A gear motor is bolted up under the flat plywood deck of a drawing machine, and its output shaft must stand square to the deck. A nub on the gearbox keeps it from seating, so something must go between. Positions are (x, y) in mm from the output's axis, on the gearbox's top face.

- The face runs from x = -11.2 to 25.8 and is 22.4 wide.
- The output is 5.4 mm thick and turns. It ends 9 mm above the face and must reach at least 5 mm above the deck's underside.
- The nub is 4 mm across and 2 mm high, at (11.25, 0). The deck has a 1 mm deep relief above it.
- Two M2.5 screws clamp the stack at (20.6, ±8.75), through 3 mm holes in the gearbox.
- A crank on the output works 60 mm higher up, so any tilt shows there.
- 20,000 a year, indoors.

Even thickness matters most here. A difference of 0.1 mm over the 37 mm face would lean the crank 0.1/37 x 60 = 0.16 mm. Extruded ABS strip is even enough, and hard enough not to creep out from under two small screws as foam or rubber would.

At 2 mm the pad takes up the nub's full height, and the deck's relief is left as clearance. The output still stands 7 mm above the deck's underside.

A flat plate with four holes is one stroke of a steel-rule die. The outline is as long as the gearbox face, 37 mm, and 28 mm wide, so the case is supported right to its edges. The output has a 6.5 mm hole, which keeps it from rubbing. The nub's hole is 4.3 mm and the screws' are 3.3 mm, so the pad drops over all three without being forced. The corners have a 2 mm radius.

The model, in FreeCAD:

```python
"""Motor pad."""

import FreeCAD as App
import Part
from FreeCAD import Vector

OUTPUT_HOLE_D = 6.5
CASE_NOSE = 11.2
CASE_L = 37
MOUNT_X, MOUNT_PITCH, MOUNT_D = 20.6, 17.5, 3
NUB_D = 4
MODULE = 0.5
THIRD_TEETH = (30, 15)
OUTPUT_TEETH = 30
PAD_W, PAD_T, PAD_CORNER_R, PAD_HOLE_PLAY = 28, 2, 2, 0.3
MOUNT_HOLES = [(MOUNT_X, side * MOUNT_PITCH / 2) for side in (-1, 1)]
GEAR_PIN_X = MODULE * (OUTPUT_TEETH + THIRD_TEETH[1]) / 2


def pad_holes():
    """The motor pad's holes, about the gearbox output: place and diameter."""
    return [((0, 0), OUTPUT_HOLE_D), ((GEAR_PIN_X, 0), NUB_D + PAD_HOLE_PLAY), *[(at, MOUNT_D + PAD_HOLE_PLAY) for at in MOUNT_HOLES]]


pad = Part.makeBox(CASE_L, PAD_W, PAD_T, Vector(-CASE_NOSE, -PAD_W / 2, 0))
pad = pad.makeFillet(PAD_CORNER_R, [e for e in pad.Edges if e.BoundBox.ZLength > PAD_T / 2])
for (x, y), d in pad_holes():
    pad = pad.cut(Part.makeCylinder(d / 2, PAD_T + 2, Vector(x, y, -1)))

result = pad
Part.show(result)
```
